Please design the equipment floor in the robot's lower body. Positions in mm from the robot's axis, x forward, y left.

- Four post joints at (±80, ±100): 19 mm hexagon posts below, with M8 studs that pass up into 20 mm round posts. The floor is clamped between; each joint passes up to 500 N.
- A 28 mm mast comes through at (−20, 108).
- The surrounding shell has an inside radius of 225.
- M4 fixings from above: computer, 0.65 kg, at (±72, −125) and (±72, −175); router at (−102, 158) and (−8, 158); speaker at (8, 158) and (102, 158), facing down with a 60 mm cone.
- A fitter reaches down through the floor to screws at (±105, ±82), heads 7.6 across.

A laser scanner's beam passes just underneath. 300 a year.

Everything here lies in one plane, so the floor is a single laser-cut disc. I use 3 mm aluminium, which is light and stiff enough for units of up to 0.65 kg. Under a post it sees the stud's clamping force as well as the load: with about 5 kN of it, (5000 + 500) / 250 = 22 N/mm², far below the yield of about 190 N/mm² of 5052-H32 sheet.

Radius 223 mm leaves 2 mm to the shell. The middle is a slot of 410 × 172 mm: its edges at ±86 mm just clear the heads of the screws below, and it gives a hand room while letting air through. The web between slot and stud holes is 9.5 mm wide. Laser cutting leaves the slot's edges sharp where the hand goes through, so they are broken by 0.5 mm on both faces before coating. The web's faces are then 9 mm wide, and the posts still seat fully.

Eight pressed-in M4 clinch nuts take the equipment, as nobody can hold a nut underneath. Five slots of 44 × 5 mm let the speaker sound downward. The mast's hole is 34 mm, so the floor can be lowered over it.

Black powder coating stops the sheet mirroring the laser beam. The four post seats, 24 mm across on both faces, and the nuts' threads are masked: powder in a clamped joint creeps, and the short studs would lose their tension.

The model, in FreeCAD:

```python
"""Cone floor."""

import FreeCAD as App
import Part
from FreeCAD import Vector

CLEAR = {3: 3.4, 4: 4.5, 5: 5.5, 6: 6.6, 8: 9}
CLINCH_NUT = {4: (5.4, 7.9), 5: (6.4, 8.7)}  # hole, body
POST_X = 80
POST_Y = 100
FLOOR_T = 3
FLOOR_R = 223
FLOOR_WAY = (410, 172)
EDGE_BREAK = 0.5  # on the slot's cut edges, where a hand meets them
MAST = (-20, 108)
MAST_CLEAR = 34
COMPUTER_Y = -150
COMPUTER_SCREWS = (144, 50)
SIDE_UNIT = (55, 158)
EAR_PITCH = 94


def corners(x, y, about=(0, 0)):
    return [(about[0] + i * x, about[1] + j * y) for i, j in ((1, 1), (-1, 1), (-1, -1), (1, -1))]


POSTS = corners(POST_X, POST_Y)
ROUTER_AT, SPEAKER_AT = (-SIDE_UNIT[0], SIDE_UNIT[1]), SIDE_UNIT
FLOOR_SCREWS = corners(COMPUTER_SCREWS[0] / 2, COMPUTER_SCREWS[1] / 2, (0, COMPUTER_Y)) + [(x + k * EAR_PITCH / 2, y) for x, y in (ROUTER_AT, SPEAKER_AT) for k in (1, -1)]


def disc(x, y, r):
    return Part.Face(Part.Wire(Part.makeCircle(r, Vector(x, y, 0))))


def holes(points, d):
    """Round holes, as a list of faces."""
    return [disc(x, y, d / 2) for x, y in points]


def slot(length, width, at=(0, 0), rotation=0):
    """A round-ended slot, by its overall length."""
    r = width / 2
    x = length / 2 - r
    face = Part.Face(Part.Wire([
        Part.LineSegment(Vector(-x, -r, 0), Vector(x, -r, 0)).toShape(),
        Part.Arc(Vector(x, -r, 0), Vector(x + r, 0, 0), Vector(x, r, 0)).toShape(),
        Part.LineSegment(Vector(x, r, 0), Vector(-x, r, 0)).toShape(),
        Part.Arc(Vector(-x, r, 0), Vector(-x - r, 0, 0), Vector(-x, -r, 0)).toShape(),
    ]))
    face.Placement = App.Placement(Vector(at[0], at[1], 0), App.Rotation(Vector(0, 0, 1), rotation))
    return face


FLOOR_SEATS = {CLINCH_NUT[4][0]: FLOOR_SCREWS}


def plate(outline, thick, *drilled):
    """A laser-cut plate with its drilled holes, by diameter."""
    for table in drilled:
        for d, points in table.items():
            outline = outline.cut(holes(points, d))
    return outline.extrude(Vector(0, 0, thick))


def floor_outline():
    openings = holes(POSTS, CLEAR[8]) + holes([MAST], MAST_CLEAR)
    openings.append(slot(*FLOOR_WAY))  # lets air in, and a hand down to the screws below
    for i in range(-2, 3):  # grille
        openings.append(slot(44, 5, (SPEAKER_AT[0] + 10 * i, SPEAKER_AT[1]), 90))
    return disc(0, 0, FLOOR_R).cut(openings)


# powder-coated black, with the post seats (24 across, both faces) and the nuts' threads masked
cone_floor = plate(floor_outline(), FLOOR_T, FLOOR_SEATS).Solids[0]
# the slot's edges on both faces: the only level ones that stay within its width
reach = FLOOR_WAY[1] / 2 + 1
way = [e for e in cone_floor.Edges
       if e.BoundBox.ZLength < 0.1 and e.BoundBox.YMin > -reach and e.BoundBox.YMax < reach]
cone_floor = cone_floor.makeChamfer(EDGE_BREAK, way)

result = cone_floor
Part.show(result)
```
